A sweeping head hangs in two level tracks by four rollers. Each roller needs a seat that stands out from the head's side plate.

1. Datum: the machine's centre line. The side plate's outer face is at 593 mm; the roller must seat at 690 mm.
2. The side plate is 8 mm steel; at two of the four rollers its lower edge lies 25 mm below the roller's axis. Behind it lies a tube wall that reaches from 25 mm below the roller's axis to 75 mm above.
3. Roller: stud M16 x 1.5, 16 mm long, with a 36 mm shoulder.
4. Load: 1.5 kN vertical, 16 mm outside the seat.
5. A drive chain passes 80 mm above the axis, and a moving push bar 50 mm below it; keep within 70 mm of the axis, and within 40 mm below it.
6. Quantity: 80 a year.

The two faces fix the length at 690 - 593 = 97 mm. What remains is a stub that carries 1.5 kN at 97 + 16 = 113 mm from the plate, a moment of 170 N m.

A 50 mm round bar in S235 sees 14 MPa there, so strength does not set the diameter. The foot does: 25 mm below the axis is just where the tube behind the plate begins, so nearly the whole foot is backed. The end also gives the 36 mm shoulder a full seat with 7 mm around it.

The bar is sawn to length and welded on. At two of the rollers the plate ends level with the foot's lowest point, so the fillet weld has no ledge there and stays open over the lowest 70° or so. With a 5 mm leg the rest sees about 44 MPa from the 170 N m, against some 200 MPa that such a weld in S235 bears. One end is drilled and tapped M16 x 1.5, 22 mm deep, so the 16 mm stud cannot bottom before its shoulder seats.

CAD program (CadQuery, mm):

```python
"""Roller boss.

Its foot lies on z = 0, the side plate's outer face, 593 mm from the machine's centre line; +Z points outward, to the roller's seat.
"""

import cadquery as cq

TUBE_120 = (120, 60, 3)
TRACK = (65, 30, 6)  # channel for 52.5 combined rollers
CARRIER = (100, 40, 8)  # channel
ROLLER_STUD = 16
ROLLER_GAP = 5
RAIL_Y = 755
RAIL_IN = RAIL_Y - TUBE_120[1] / 2
WEB = CARRIER[2]
HEAD_Y = 585
BOSS_D = 50

length = RAIL_IN - TRACK[1] - ROLLER_GAP - HEAD_Y - WEB

result = (
    cq.Workplane("XY")
    .circle(BOSS_D / 2)
    .extrude(length)
    .faces(">Z")
    .workplane()
    .hole(ROLLER_STUD, 22)
)
```
